Two of these join a horizontal foot plate to the sides of a column above it in a press transfer.

Datum: the column's back at the foot plate's top; x is negative toward the front, z up.

- Column wall: flat from x = −190 to 0, starting at z = 17, with a shoulder at z = 146 for the upper edge.
- Threads M12 in that wall at (−141, 92), (−88, 54) and (−42, 92); 8 mm pins at (−150, 40) and (−32, 128).
- Foot plate: M8 screws from below at x = −258 to −18, pitch 48, and 8 mm pins at x = −234 and −42, all 7.5 mm out from the wall. Screws enter 16 mm, pins up to 14.
- When the bar hits its end stop: 16 kN along x, 45 mm below the foot plate's top.
- 48 a year, for either side.

The stop's 16 kN acts 124 mm below the middle of the three M12 screws, a moment of 2.0 kN m. Their friction (about 8 kN each at some 43 mm) resists about 1.0 kN m. The two 8 mm pins take the rest and the push itself, so they are spread 147 mm apart, nearly corner to corner.

The cheek is 15 mm S355 plate. That puts the lower edge's M8 threads in its middle with 3.5 mm of wall on each side. Toward the front it runs on to x = −305 as a sloping nose, so that the edge screws support the foot plate well ahead of the column.

The outline is laser-cut with stock on the lower edge. That edge is then milled square, because the foot plate takes its level from it. The wall pins' holes go right through, so the cheek fits either side of the column.

The part in FreeCAD (millimetres):

```python
"""Foot cheek. Each cheek goes onto the column by itself; the foot plate is then screwed to their milled edges."""

import math
import FreeCAD as App
import Part
from FreeCAD import Vector

BACK = Vector(0, 1, 0)
DOWN = Vector(0, 0, -1)


def row(count, pitch, middle=0):
    return [middle + (k - (count - 1) / 2) * pitch for k in range(count)]


PITCH = {5: 0.8, 6: 1, 8: 1.25, 10: 1.5, 12: 1.75, 16: 2}
CLEAR = {5: 5.5, 6: 6.6, 8: 9, 10: 11, 12: 13.5}
PIN_D = 8
PIN_SEAT = 14
MEDIUM = 15
LEAD_IN = 1
FOOT_CHEEK_H = 146
FOOT_CHEEK = [(-305, 0), (-2, 0), (-2, FOOT_CHEEK_H), (-198, FOOT_CHEEK_H), (-198, 108)]
FOOT_SCREWS = [(-141, 92), (-88, 54), (-42, 92)]
FOOT_PINS, EDGE_SCREW_X, EDGE_PIN_X = [(-150, 40), (-32, 128)], row(6, 48, -138), (-234, -42)


def drill(places, way, d, depth):
    """Cylinders that go down from places on a face that looks along way."""
    return [Part.makeCylinder(d / 2, depth, place, -way) for place in places]


def tap(places, way, size, depth):
    """A blind thread, with the tap drill three pitches deeper."""
    return (drill(places, way, size, depth)
            + drill(places, way, round(size - PITCH[size], 1), depth + math.ceil(3 * PITCH[size])))


def seat(places, way, d, depth, point=0):
    """An H7 bore with a lead-in."""
    tools = []
    for place in places:
        tools.append(Part.makeCone(d / 2 + LEAD_IN, d / 2, LEAD_IN, place, -way))
        tools.append(Part.makeCylinder(d / 2, depth - LEAD_IN, place - way * LEAD_IN, -way))
        if point:
            tools.append(Part.makeCone(d / 2, 0, point, place - way * depth, -way))
    return tools


def blind_seat(places, way, d):
    return seat(places, way, d, PIN_SEAT, point=0.3 * d)


points = [Vector(x, -MEDIUM / 2, z) for x, z in FOOT_CHEEK]
part = Part.Face(Part.makePolygon(points + points[:1])).extrude(BACK * MEDIUM)

screws = [Vector(x, MEDIUM / 2, z) for x, z in FOOT_SCREWS]
pins = [Vector(x, MEDIUM / 2, z) for x, z in FOOT_PINS]
edge_screws = [Vector(x, 0, 0) for x in EDGE_SCREW_X]
edge_pins = [Vector(x, 0, 0) for x in EDGE_PIN_X]

tools = drill(screws, BACK, CLEAR[12], MEDIUM)
tools += seat(pins, BACK, PIN_D, MEDIUM)
tools += tap(edge_screws, DOWN, 8, 19)
tools += blind_seat(edge_pins, DOWN, PIN_D)
for tool in tools:
    part = part.cut(tool)

result = part
Part.show(result)
```
